- Hand lever of a fuel nozzle: fingers pull it toward the grip and it lifts a valve stem. 20,000 a year.
- Datum: pivot axis; x away from the grip, z up, hose end down.
- Pivot: 4 mm pin through a plunger 8.9 mm across, which the lever straddles.
- Roller: 8 mm across, 6.6 mm wide, on a 4 mm pin at x 0.9, z -26.
- Hold-open clip: 3 mm pin at x -12.9, z -59.2; its wings stand 16.6 mm apart. Folded, its tab must meet the lever 10.5 mm below that pin. Its spring's leg needs an anchorage.
- A 6 mm thick fin on the body, at x -56.7, z -55.2, stops the lever after 17.5°. Its face is square to the plunger, which rises 15° toward the grip.
- At rest the tail meets a stop at x 12, z -159.
- Grip axis at x -104. Load: 250 N, 109 mm below the pivot.
- Outdoors, diesel, -20 to 50 °C.

The pivot is 104 mm in front of the grip, too far for fingers. So the lever runs down from the pivot, steps back about 46 mm and then leans forward 25° along the fingers. After its 17.5° swing that part stands within 8° of the grip's line.

PA6-GF30, moulded, gives this cranked shape in one piece. The section is 14 mm deep and hollow at the back, with 4 mm sides and a 3 mm front, which keeps the walls even and gives smooth rounded edges to the fingers. The hollow also houses the roller, with 0.4 mm a side.

At the pivot it widens to a 9.4 mm fork. A rib across the hollow meets the fin, so the hard squeeze goes into a solid place. A small boss stops the clip's tab, a slot takes its spring's leg, and a thin tongue at the tail meets the rest stop. The pin holes are drilled after moulding, 0.05 mm over their pins.

The part in CadQuery (millimetres):

```python
"""Lever. Here x runs from the grip's axis and z from the hose end, so the pivot is at x 104, z 195."""

from math import cos, radians, sin, tan
import cadquery as cq

VALVE_TILT = -96
TRIP_TILT = -75
PIVOT_X, PIVOT_Z = 104, 195
VALVE = cq.Location((19, 0, 160.5), (0, 1, 0), VALVE_TILT)
TRIP = cq.Location((PIVOT_X, 0, PIVOT_Z), (0, 1, 0), TRIP_TILT)
STOP = TRIP * cq.Location((-68, 0, 40.5))  # where the lever's hump meets a fin on the body, square to the plunger
STEM_FOOT = -81.5
PLUNGER_D = 9
SIDE_DRAFT = 1
LEVER_HALF, LEVER_DEPTH, LEVER_WALL, LEVER_FLOOR, LEVER_SWING = 7.7, 14, 4, 3, 17.5
GRIP_STEP, STEP_X, RIM_R = 0.8, -6, 2.5
HEEL_BELLY, NOSE_TAPER = 4, 1  # the lever is deeper where it is bent most
ROLLER_D = 8
FREE_PLAY = 0.8
ROLLER = VALVE * cq.Location((-0.5, 0, STEM_FOOT - FREE_PLAY - ROLLER_D / 2))
HUMP_X, HUMP_Z, HUMP_R, HEEL_R, NOSE_R, RAKE, TAIL_Z, TAIL_X = 58.3, 121, 26, 14, 6.5, 25, 34.5, 116
LEVER_PIN_D = 4
CLIP_PIN_D = 3
PIN_PLAY = 0.05
LEVER_STOP = TRIP * cq.Location((0, 0, 0), (0, 1, 0), -LEVER_SWING) * TRIP.inverse * STOP
CLIP = cq.Location((HUMP_X, 0, HUMP_Z), (0, 1, 0), -RAKE) * cq.Location((36, 0, -0.5))
LEVER_HOLES = [(TRIP, LEVER_PIN_D), (ROLLER, LEVER_PIN_D), (CLIP, CLIP_PIN_D)]
SHEET_T = 1.2
CLIP_BACK = -3.7
CLIP_TAB = -10.5
CLIP_TAB_HALF = 5
SLOT_ENDS, SLOT_Y, SLOT_W = (-2.9, 13), -3, 1.8  # for the clip spring's leg


def slab(half, *corners):
    """A side outline, extruded to both sides of the middle plane; a corner's third number is its radius."""
    solid = (
        cq.Workplane("XZ", origin=(0, half, 0))
        .polyline([corner[:2] for corner in corners])
        .close()
        .extrude(2 * half)
    )
    for corner in corners:
        if len(corner) == 3:
            x, z, r = corner
            solid = solid.edges(cq.selectors.NearestToPointSelector((x, 0, z))).fillet(r)
    return solid


def half_at(x, half, at):
    """The half width at x of a moulding that is half wide at `at` and opens toward the grip."""
    return half + (at - x) * tan(radians(SIDE_DRAFT))


def wedge(half, at):
    corners = [(x, side * half_at(x, half, at)) for x, side in ((0, -1), (150, -1), (150, 1), (0, 1))]
    return cq.Workplane("XY").polyline(corners).close().extrude(250)


def lever_line(offset, start, end):
    """Corners of a line beside the lever's middle, toward the fingers: tail, hump, heel and nose."""
    s, c = sin(radians(RAKE)), cos(radians(RAKE))
    heel_x = PIVOT_X + HEEL_BELLY * (offset > 0)
    heel_z = HUMP_Z + (heel_x - HUMP_X) * s / c - offset * (1 - s) / c
    return [(HUMP_X + ((HUMP_Z - start) * s + offset) / c, start), (HUMP_X + offset * (c + s), HUMP_Z + offset * (s - c), HUMP_R - offset),
            (heel_x + offset, heel_z, HEEL_R + offset), (PIVOT_X + offset - NOSE_TAPER * (offset > 0), end)]


def nose_edges(body, side=1):
    """The two long edges of the lever's nose, on the fingers' side or on the back."""
    return body.edges().filter(
        lambda e: side * (e.Center().x - PIVOT_X) > 0 and e.Center().z > HUMP_Z and e.Length() > 30
    )


def beyond_nose():  # it rounds the lever about its pivot
    tool = slab(10, (-10, 1), (-10, -17), (0, 0, NOSE_R), (10, -17), (10, 1))
    return tool.val().moved(cq.Location((PIVOT_X, 0, PIVOT_Z + 2 * NOSE_R)))


def lever_plan(half):
    """The lever's width, which steps in from the grip to take the clip."""
    return (
        cq.Workplane(cq.Plane(CLIP))
        .workplane(offset=-130)
        .polyline([(-60, -half - 9), (STEP_X, -half), (STEP_X, half), (-60, half + 9)])
        .close()
        .extrude(260)
        .union(wedge(half, PIVOT_X))
    )


def lever_channel():  # the hollow back, the rib in it that meets the body's fin, and the fork for the plunger
    ends, half = (TAIL_Z + LEVER_WALL, PIVOT_Z + 10), LEVER_HALF - LEVER_WALL
    room = slab(10, *lever_line(-13, ends[0] - 0.3, ends[1]), *lever_line(LEVER_DEPTH / 2 - LEVER_FLOOR, *ends)[::-1])
    room = room.intersect(wedge(half + GRIP_STEP, PIVOT_X))
    room = nose_edges(room).fillet(2)
    rib = slab(10, (1, 0), (-0.9, 0, 8), (-2.9, -0.5), (-4, -18), (0.5, -18))
    fork = slab(10, (90, PIVOT_Z - 10), (115, PIVOT_Z - 9), (115, ends[1]), (90, ends[1]))
    return (
        room.intersect(lever_plan(half))
        .cut(rib.val().moved(LEVER_STOP))
        .union(fork.intersect(wedge(PLUNGER_D / 2 + 0.2, PIVOT_X)))
    )


def lever_moulding():
    half, nose, face = LEVER_DEPTH / 2, PIVOT_Z + 8, CLIP_BACK + SHEET_T
    back, front = lever_line(-half, TAIL_Z, nose), lever_line(half, TAIL_Z, nose)
    lever = slab(10, (*back[0], 7), *back[1:], *front[::-1]).intersect(wedge(LEVER_HALF + GRIP_STEP, PIVOT_X))
    arm = lever.intersect(slab(10, (HUMP_X, 126), (120, 128.5), (120, nose), (HUMP_X, nose)))
    lever = nose_edges(lever).fillet(7.5)
    lever = lever.union(arm)  # square from the clip to the nose
    lever = nose_edges(lever, -1).fillet(RIM_R)
    lever = lever.intersect(lever_plan(LEVER_HALF)).cut(beyond_nose())
    lip = slab(LEVER_HALF - 1, (96, TAIL_Z), (TAIL_X, TAIL_Z + 0.3), (TAIL_X, TAIL_Z + 2.7), (96, TAIL_Z + 3))
    lever = lever.union(lip.intersect(wedge(LEVER_HALF - 1.5, PIVOT_X)))
    boss = slab(10, (face, -5), (face, CLIP_TAB), (CLIP_BACK - 0.5, CLIP_TAB), (-17, -5))  # for the clip's tab
    lever = lever.union(wedge(CLIP_TAB_HALF, PIVOT_X).intersect(boss.val().moved(CLIP)))
    slot = (
        cq.Workplane(cq.Plane(CLIP))
        .center(sum(SLOT_ENDS) / 2, SLOT_Y)
        .slot2D(SLOT_ENDS[1] - SLOT_ENDS[0], SLOT_W)
        .extrude(CLIP_TAB)
        .intersect(wedge(LEVER_HALF - LEVER_WALL, PIVOT_X))
    )
    return lever.cut(lever_channel()).cut(slot)


lever = lever_moulding()
for pin, d in LEVER_HOLES:
    x, _, z = pin.toTuple()[0]
    lever = lever.cut(cq.Workplane("XZ", origin=(x, 10, z)).circle((d + PIN_PLAY) / 2).extrude(20))

result = lever
```
